On a greenhouse robot's deck, a circuit board needs a housing that keeps dripping water out and can be opened with a hex key. Datum: the board's centre, on the deck.

The board is 112 x 70 mm and 1.6 mm thick, with M3 holes at ±51 by ±30 mm. The deck has M4 threads at ±83 by ±28 mm. Four cables of 14, 3, 6.6 and 3.5 mm leave toward the rear (-x), in rubber grommets whose necks are 3 mm thicker than the cables.

A lid is already drawn: 146 x 92 mm outside, with M3 screws at (±66, ±39) and (0, ±40.5) mm, and a rebate 1.5 mm wide and 4.3 mm deep inside its lower edge. A motor controller stands at y 48, and the deck's edge runs between y -49, at the rear, and y -52.

Nothing bears on it but cables and the odd knock. 60 a year.

For 60 a year a mould does not pay, and a bought case would need its own holes and feet. The box is printed in PETG, which stands damp well, upright on its base so that the walls need no supports.

It takes the lid's outline, 146 x 92 mm, with 3 mm walls and floor, and is 47 mm high to the seam. At each end a 5 mm flange reaches out 19 mm to the deck's threads, so it can be unscrewed with the lid on.

Four bosses hold the board 10 mm above the deck, out of any water that gets in. They and the six places of the lid's screws have holes for melted-in M3 inserts, since threads in the plastic itself would wear with repeated opening.

A lip, 1.2 mm thick and 4 mm high, stands up inside the lid's rebate with 0.3 mm of play. A drip that enters the seam would have to climb it.

The four cable holes lie in one row in the rear wall, 35 to 36 mm up: above the board, and clear of the seam.

CAD program (build123d, mm):

```python
"""Interface box."""

from build123d import *

UP = (0, 0, 1)
DOWN = (0, 0, -1)
AFT = (-1, 0, 0)
SIDES = (1, -1)
ON, UNDER = (Align.CENTER, Align.CENTER, Align.MIN), (Align.CENTER, Align.CENTER, Align.MAX)
CLEAR = {3: 3.4, 4: 4.5, 5: 5.5, 6: 6.6, 10: 10.5}
LIFT_BOARD = (112, 70)
BOARD_EDGE = 5
BOX = (146, 92, 73)
BOX_SEAM = 47
BOX_WALL = 3
BOX_FLANGE = 19
BOX_FLANGE_T = 5
BOX_SCREWS, LID_SCREWS, LID_MIDDLE_Y, BOX_BOSS_H = (83, 28), (66, 39), 40.5, 10
BOX_LIP = 1.2
BOX_LIP_H = 4
BOX_ENTRIES = [(-23, 35, 14), (-7, 36, 3), (7, 36, 6.6), (22, 36, 3.5)]  # place along the rear wall, height and cable diameter


def mirrored(half):
    """An outline that is symmetric about its first axis."""
    return [*half, *[(u, -v, *r) for u, v, *r in reversed(half)]]


def corners(u, v):
    return [(a * u, b * v) for a in SIDES for b in SIDES]


def at_height(spots, z):
    return [(x, y, z) for x, y in spots]


def facing(at, way):
    return Location(Plane(at, z_dir=way))


def rounded(points):
    """A polygon; a third number rounds that corner."""
    if sum(a[0] * b[1] - b[0] * a[1] for a, b in zip(points, [*points[1:], points[0]])) < 0:
        points = points[::-1]
    with BuildSketch() as sketch:
        Polygon(*[p[:2] for p in points], align=None)
        for u, v, r in [p for p in points if len(p) == 3]:
            fillet(sketch.vertices().sort_by_distance((u, v, 0))[0], r)
    return sketch.sketch


def grown(shape, by):
    with BuildSketch() as sketch:
        add(shape)
        if by:
            offset(amount=by)
    return sketch.sketch


def drill(spots, way, d, depth, lead=0):
    """Holes from the spots into a face that looks along way."""
    with Locations(*[facing(p, way) for p in spots]):
        Cylinder(d / 2, depth, align=UNDER, mode=Mode.SUBTRACT)
        if lead:
            Cone(d / 2, d / 2 + lead, lead, align=UNDER, mode=Mode.SUBTRACT)


def board_holes(size):
    return corners(size[0] / 2 - BOARD_EDGE, size[1] / 2 - BOARD_EDGE)


LID_HOLES = [*corners(*LID_SCREWS), *[(0, s * LID_MIDDLE_Y) for s in SIDES]]


def box_room(wider=0):
    x, y = BOX[0] / 2 - BOX_WALL, BOX[1] / 2 - BOX_WALL
    u, v, w = LID_SCREWS[0] - 5, LID_SCREWS[1] - 5, LID_MIDDLE_Y - 4.5
    return grown(rounded(mirrored([(x, v), (u, v, 4), (u, y), (5, y), (5, w, 4), (-5, w, 4), (-5, y), (-u, y), (-u, v, 4), (-x, v)])), wider)


def box_walls(height, room):
    with BuildSketch() as outside:
        RectangleRounded(BOX[0], BOX[1], 4)
    extrude(outside.sketch, height)
    extrude(Plane.XY.offset(room[0]) * box_room(), room[1] - room[0], mode=Mode.SUBTRACT)


with BuildPart() as box:
    with BuildSketch():
        RectangleRounded(BOX[0] + 2 * BOX_FLANGE, BOX[1] - 4, 5)
    extrude(amount=BOX_FLANGE_T)
    extrude(box_room(BOX_LIP), BOX_SEAM + BOX_LIP_H)
    box_walls(BOX_SEAM, (BOX_WALL, BOX_SEAM + BOX_LIP_H))
    with Locations(*board_holes(LIFT_BOARD)):
        Cylinder(4.5, BOX_BOSS_H, align=ON)
    drill([(x, y, BOX_BOSS_H) for x, y in board_holes(LIFT_BOARD)] + at_height(LID_HOLES, BOX_SEAM), UP, 4, 7.5)
    drill(corners(*BOX_SCREWS), DOWN, CLEAR[4], BOX_FLANGE_T)
    for y, z, d in BOX_ENTRIES:
        drill([(-BOX[0] / 2, y, z)], AFT, d + 3, BOX_WALL)

result = box.part
```
